A small iron housing under a sewing machine's bed holds two gears in an oil bath, and its open side needs closing. Dimensions are from the axis of the horizontal shaft that comes out through that side. The housing's rim reaches 23.5 mm to the front, 60.5 mm to the back and 34.5 mm down. Its top is 22 mm up, but only 15.1 mm up from 14 mm behind the axis onward; the lower front corner has a 20 mm radius. Five M3 threads lie at (-19, 15), (-16.5, -22), (19.5, -31.5), (55.5, -31.5) and (55.5, 10), back and up positive. A gear hub of 24 mm diameter turns in the opening at up to 3,000 rev/min. A thin cork gasket, already designed, lies on the rim and wipes the hub. The hub's set screws start 5 mm out from the gasket and must stay reachable. Need: 400 a year.

The cork does the sealing; this plate only has to press it evenly onto the rim and stay off the turning hub. Flat mild steel sheet, laser cut and blackened, does that with no tooling and no machining.

I take 2 mm. It is stiff enough between five screws, and it ends 3 mm short of the hub's set screws, so a key still gets in. The outline follows the housing's rim, step included, so the gasket is backed all along the rim. The screw holes are 3.4 mm.

The hole for the hub is 25.6 mm, which leaves 0.8 mm all round. The screw holes let the plate shift by 0.2 mm, so steel can't touch the hub, and the gasket's closer hole keeps the oil in.

The part in OpenSCAD (millimetres):

```openscad
/*
Saddle cover: the plate over the housing's open side.

x counts to the back and y up. The shaft's axis lies at LOWER, not at the origin.
*/

$fn = 96;

END = 0.1;
LOWER = [-25.5, -44];
HOOK_GEAR_HUB_D = 24;
HOOK_FOOT = -28.8;
SADDLE_COVER_T = 2;
SADDLE_COVER_SCREWS = [[-44.5, -29], [-42, -66], [-6, -75.5], [30, -75.5], [30, -34]];

eps = 0.01;

function xy(c) = [c[0], c[1]];
function unit(v) = v / norm(v);

// The arc of radius r that rounds corner p between its neighbours a and b.
function corner_arc(a, p, b, r) =
    let (
        u = unit(a - p),
        v = unit(b - p),
        half = acos(u * v) / 2,
        centre = p + unit(u + v) * r / sin(half),
        start = p + u * r / tan(half) - centre,
        from = atan2(start[1], start[0]),
        sweep = (cross(u, v) < 0 ? 1 : -1) * (180 - 2 * half),
        steps = ceil($fn * abs(sweep) / 360)
    )
    [for (i = [0 : steps]) centre + r * [cos(from + sweep * i / steps), sin(from + sweep * i / steps)]];

// A polygonal plate; a third number rounds that corner.
module shape(thickness, corners) {
    n = len(corners);
    points = [
        for (i = [0 : n - 1])
            let (c = corners[i])
            each len(c) > 2
                ? corner_arc(xy(corners[(i + n - 1) % n]), xy(c), xy(corners[(i + 1) % n]), c[2])
                : [c]
    ];
    linear_extrude(thickness) polygon(points);
}

module saddle_lid(thickness, play) {
    top = HOOK_FOOT - END;
    difference() {
        shape(thickness, [
            [-49, -22], [-11.5, -22, 2], [-11.5, top, 3.2], [35, top, 3], [35, -78.5, 4], [-49, -78.5, 20]
        ]);
        translate([LOWER[0], LOWER[1], -eps])
            cylinder(d = HOOK_GEAR_HUB_D + 2 * play, h = thickness + 2 * eps);
        for (p = SADDLE_COVER_SCREWS)
            translate([p[0], p[1], -eps])
                cylinder(r = 1.7, h = thickness + 2 * eps);
    }
}

saddle_lid(SADDLE_COVER_T, 0.8);
```
